Five solid-state relays switch the oven's heaters and give off about 23 W (19.5 A x 1.2 V). They sit on a heat sink in the hollow rear wall. Design the bay's removable cover, which also carries the cooling fan.

Origin: centre of the opening, outer face of the wall; x with the belt, z up, mm.

- Opening 490 x 168; M4 nuts at x 0 and ±237, z ±91. Hinge leaves begin at x ±260.
- Heat sink: x -140 to 120, centred at z -26, its fins along x. The relays on it come within 15 of the cover.
- Fan: 80 x 80 x 25, 21 m³/h, blowing inward, four M4 fixings on a 71.5 square. It runs on 230 V.
- An earth wire with an M4 ring must reach the cover.

Live parts lie behind, so keep fingers out. Quantity: 400 a year.

Air should sweep the whole heat sink, so inlet and outlet go at opposite ends of the cover. The fan is 25 deep and only 15 mm is free over the relays. I therefore set it beside the sink at x -195, 15 mm from its end and level with it. Three rows of nine slots around x 180, just past the other end, let the air out.

The inlet is cut into the sheet as three rings of slots, 5.5 wide and tied by diagonal ribs. No finger passes, and the fan needs no separate guard outside. The open area is about 2350 mm², so the air enters at 2.5 m/s (0.00583 / 0.00235). The outlet slots are 4 wide.

A cover that carries a mains fan needs its own earth. A stud stands at x -135, z 50, where the sheet is left bare.

The plate is 506 x 196, laser-cut from 1.2 mm DC01 and powder-coated. It ends 7 mm short of each hinge.

CAD program (FreeCAD, mm):

```python
"""Relay panel, drawn flat: x as in the brief, y up (the brief's z), z into the bay."""

import FreeCAD as App
import Part
from FreeCAD import Vector

SKIN = 1.2  # painted panels
PLATE = 5
CLEAR = {3: 3.4, 3.5: 4, 4: 4.5, 5: 5.5, 6: 6.6, 8: 8.4, 10: 11, 12: 13, 14: 14.5}  # clearance hole for each thread
COOL_FAN = 120
BAY_FAN = 80
FAN_HOLES = {COOL_FAN: 105, BAY_FAN: 71.5}
BAYS = [(-532, 276), (-40, 490), (507, 384)]  # middle and length: mains, relays, drive
BAY_H = 168
BAY_LAP = 14
VENT_L, VENT_W, VENT_PITCH = 30, 4, 12
BAY_FAN_AT = (-195, -25)
PANEL_EARTH = (-135, 50)


def square(pitch, centre=(0, 0)):
    return [(centre[0] + x * pitch / 2, centre[1] + y * pitch / 2) for x in (-1, 1) for y in (-1, 1)]


def pierce(part, points, d):
    return part.cut([Part.makeCylinder(d / 2, 2 * PLATE, Vector(x, y, -PLATE)) for x, y in points])


def slot(length, width):
    """A cutter for an upright slot, centred on the origin."""
    r = width / 2
    h = length / 2 - r
    z = -PLATE
    outline = Part.Wire([
        Part.LineSegment(Vector(r, -h, z), Vector(r, h, z)).toShape(),
        Part.Arc(Vector(r, h, z), Vector(0, h + r, z), Vector(-r, h, z)).toShape(),
        Part.LineSegment(Vector(-r, h, z), Vector(-r, -h, z)).toShape(),
        Part.Arc(Vector(-r, -h, z), Vector(0, -h - r, z), Vector(r, -h, z)).toShape(),
    ])
    return Part.Face(outline).extrude(Vector(0, 0, 2 * PLATE))


def vents(part, centres, count):
    vent = slot(VENT_L, VENT_W)
    return part.cut([
        vent.translated(Vector(x + (k - (count - 1) / 2) * VENT_PITCH, y, 0))
        for x, y in centres for k in range(count)
    ])


def ring_slots(part, centre, d, hub_d):
    """Too narrow for a finger."""
    base = Vector(0, 0, -PLATE)
    spokes = [
        Part.makeBox(d, 4, 2 * PLATE, Vector(-d / 2, -2, -PLATE)),
        Part.makeBox(4, d, 2 * PLATE, Vector(-2, -d / 2, -PLATE)),
    ]
    rings = []
    for radius in range(d // 2 - 4, hub_d // 2, -8):
        ring = Part.makeCylinder(radius, 2 * PLATE, base)
        ring = ring.cut(Part.makeCylinder(radius - 5.5, 2 * PLATE, base))
        ring = ring.cut(spokes)
        ring.rotate(Vector(0, 0, 0), Vector(0, 0, 1), 45)
        ring.translate(Vector(centre[0], centre[1], 0))
        rings.extend(ring.Solids)
    return part.cut(rings)


def grille(part, centre, fan):
    """Ring slots over a fan, and the holes of its four studs."""
    part = ring_slots(part, centre, fan, 32)
    return pierce(part, square(FAN_HOLES[fan], centre), 4)


def bay_screws(length):
    return [(x * (length / 2 - 8), side * (BAY_H + BAY_LAP) / 2) for x in (-1, 0, 1) for side in (-1, 1)]


def bay_panel(length):
    """A rear cover, with its inner face on z = 0."""
    width, height = length + 16, BAY_H + 2 * BAY_LAP
    part = Part.makeBox(width, height, SKIN, Vector(-width / 2, -height / 2, -SKIN))
    part = part.makeFillet(4, [e for e in part.Edges if e.BoundBox.ZLength > SKIN / 2])
    return pierce(part, bay_screws(length), CLEAR[4])


panel = bay_panel(BAYS[1][1])
panel = grille(panel, BAY_FAN_AT, BAY_FAN)
panel = pierce(panel, [PANEL_EARTH], 4)
panel = vents(panel, [(180, -35), (180, 10), (180, 55)], 9)

result = panel.removeSplitter()
Part.show(result)
```
